- One of four rods that clamp a hydraulic hammer's three blocks together.
- Datum: top face of the lowest block, which has an M30 × 2 thread with 54 mm of usable depth.
- Above it stand two blocks, together 820 mm high, with 32 mm through holes.
- An M30 × 2 nut, 25.6 mm high, sits on the top block. A plate lies 54 mm above that block.
- Opening force: nitrogen at 38 bar on a 98 mm circle and oil at 180 bar on the ring from 98 to 140 mm, about 170 kN in all, or 43 kN a rod.
- The joints must stay shut through 490 blows a minute.
- Inside a steel case, in oil mist and dust.
- 160 a year.

To keep the joints shut the rod's preload must far exceed 43 kN. Tightened to 1,200 N·m, an M30 thread gives roughly 1,200/(0.2 × 0.030) = 200 kN. The smallest section, 27 mm across, then sees about 350 MPa, which calls for quenched and tempered 42CrMo4. Drawn bar of 30 mm already has the shank's size, so the lathe only cuts the ends.

The rod is 900 mm long: 50 mm in the lower thread, 820 mm through the blocks, and 30 mm above, which leaves 4.4 mm past the nut and stays below the plate.

Both ends carry 50 mm of thread. At the top it starts 20 mm below the block's face, so the nut never runs out of thread. A neck of 27 × 6 mm ends each thread, just under its root, and gives the tool its run-out. If the necks' inside corners were sharp, a crack could start there under 490 blows a minute, in the smallest section. Each corner therefore has a radius of 1 mm; the neck, 1.5 mm deep, has room for it. The finish is oil.

The model, in build123d:

```python
"""Tie rod, upright. z = 0 is its lower end, 50 mm below the top face of the lowest block."""

import math
from build123d import *

TIE_ROD = 30
TIE_THREAD = 50
TIE_L = 900


def steps_profile(steps, play=0.0, edge=1.0):
    """(r, z) of a stepped shaft from its diameters and their ends, with chamfered ends."""
    points, z = [], 0
    for d, end in steps:
        points += [((d - play) / 2, z), ((d - play) / 2, end)]
        z = end
    (r0, _), (r1, _) = points[0], points[-1]
    return [(0, 0), (r0 - edge, 0), (r0, edge), *points[1:-1], (r1, z - edge), (r1 - edge, z), (0, z)]


def half_section(points, radius=0.0):
    """(r, z) points, anticlockwise; radius rounds the inside corners."""
    with BuildSketch(Plane.XZ) as shape:
        Polygon(*points, align=None)
        if radius:
            hollows = [b for a, b, c in zip(points, points[1:], points[2:]) if (Vector(b) - Vector(a)).cross(Vector(c) - Vector(b)).Z < 0]
            fillet([v for v in shape.vertices() if any(math.dist((v.X, v.Y), corner) < 1e-6 for corner in hollows)], radius)
    return shape.sketch


TIE_RELIEF = (27, 6)
TIE_RELIEF_R = 1  # rounds the necks' inside corners against cracks

steps = [(TIE_ROD, TIE_THREAD), (TIE_RELIEF[0], TIE_THREAD + TIE_RELIEF[1]), (TIE_ROD, TIE_L - TIE_THREAD - TIE_RELIEF[1]), (TIE_RELIEF[0], TIE_L - TIE_THREAD), (TIE_ROD, TIE_L)]
with BuildPart() as rod:
    revolve(half_section(steps_profile(steps, edge=1.5), TIE_RELIEF_R), Axis.Z)

result = rod.part
```
